Two push rods move a robot's foot, and they pull on this pin, which crosses the heel. Measure everything from the foot's middle plane. The pin is held in the foot's central spine, 20 mm wide, through a Ø12 hole. On each side a rod end's ball, 14 mm wide with a 6 mm bore and an 8.4 mm shoulder, is centred 43 mm out. An M6 screw, 25 mm long, holds each ball from outside. Both rods can push or pull the same way at once, with up to 1.4 kN each when the foot is tilted fully up. The pin must not turn or creep sideways. It works indoors, close to the floor. The yearly need is 400.

The rods act 33 mm out from the spine's faces, so the pin bends there: 1,400 N × 33 mm = 46 Nm. On the plain 11.9 mm section that makes about 280 MPa, which calls for alloy steel. I use 42CrMo4, turned and then blackened against rust.

The middle 20 mm is ground to 12.03 mm, a press fit in the spine. The arms are 11.9 mm, so the leading one slides through the hole before the press begins. On the other side a collar, 15 mm across and 1.5 mm thick, lands on the spine and sets the pin central.

The ends stand 36 mm out, where the balls begin, and taper to 8.9 mm to meet their shoulders. Each has an M6 thread 13 mm deep. The screw reaches 11 mm into it past the ball, and the drilled hole ends well short of the highly loaded section.

The model, in build123d:

```python
"""Heel pin."""

import math
from build123d import *

PRESS = 0.03
PITCH = {2.5: 0.45, 3: 0.5, 4: 0.7, 5: 0.8, 6: 1}
ROD_X = 43
HEEL_PIN_D = 12
HEEL_COLLAR = (15, 1.5)
BALL_WIDTH = 14
SPINE_HALF = 10
ADD = Mode.ADD
CUT = Mode.SUBTRACT
PLANES = {"x": Plane.YZ, "y": Plane.XZ, "z": Plane.XY}  # sketches run in (y, z), (x, z) and (x, y)


def outline(corners, radius=0):
    """A polygon; a third number at a corner is its own radius."""
    with BuildSketch(mode=Mode.PRIVATE) as sketch:
        points = [c[:2] for c in corners]
        turning = sum(a[0] * b[1] - a[1] * b[0] for a, b in zip(points, points[1:] + points[:1]))
        Polygon(*(points if turning > 0 else points[::-1]), align=None)
        for corner in corners:
            if r := corner[2] if len(corner) > 2 else radius:
                fillet(sketch.vertices().sort_by_distance((*corner[:2], 0))[0], r)
    return sketch.sketch


def discs(points, diameter):
    with BuildSketch(mode=Mode.PRIVATE) as sketch:
        with Locations(*points):
            Circle(diameter / 2)
    return sketch.sketch


def level(axis, height):
    return PLANES[axis].offset(-height if axis == "y" else height)


def prism(axis, sketch, start, end, mode=ADD):
    """Extrudes a sketch along an axis between two coordinates."""
    way = Vector(*[axis == a for a in "xyz"])
    return extrude((level(axis, start) * sketch).faces(), amount=abs(end - start), dir=way * math.copysign(1, end - start), mode=mode)


def bosses(axis, points, diameter, start, end, mode=ADD):
    return prism(axis, discs(points, diameter), start, end, mode)


def holes(axis, points, diameter, start, end):
    return bosses(axis, points, diameter, start, end, CUT)


def spun(profile, at=Location(), mode=ADD):
    """Revolves (diameter, z) corners about z."""
    body = revolve((Plane.XZ * outline([(d / 2, z) for d, z in profile])).face(), Axis.Z, mode=Mode.PRIVATE)
    return add(at * body, mode=mode)


def tapped(axis, points, size, start, end, through=False):
    """Threaded holes; a blind one is drilled three pitches deeper."""
    holes(axis, points, size, start, end)
    if not through:
        holes(axis, points, size - PITCH[size], end, end + math.copysign(3 * PITCH[size], end - start))


def heel_pin_profile():
    """It is pressed in until its collar lands on the foot's spine; the end that goes through first is thinner."""
    half, body, lead, (collar, height) = ROD_X - BALL_WIDTH / 2, HEEL_PIN_D + PRESS, HEEL_PIN_D - 0.1, HEEL_COLLAR
    return [(0, half), (lead - 3, half), (lead, half - 3), (lead, SPINE_HALF + height), (collar, SPINE_HALF + height), (collar, SPINE_HALF), (body, SPINE_HALF), (body, -SPINE_HALF),
            (lead, -SPINE_HALF - 1), (lead, 3 - half), (lead - 3, -half), (0, -half)]


half = heel_pin_profile()[0][1]
with BuildPart() as piece:
    spun(heel_pin_profile())
    for s in (1, -1):
        tapped("z", [(0, 0)], 6, s * half, s * (half - 13))

result = piece.part
```
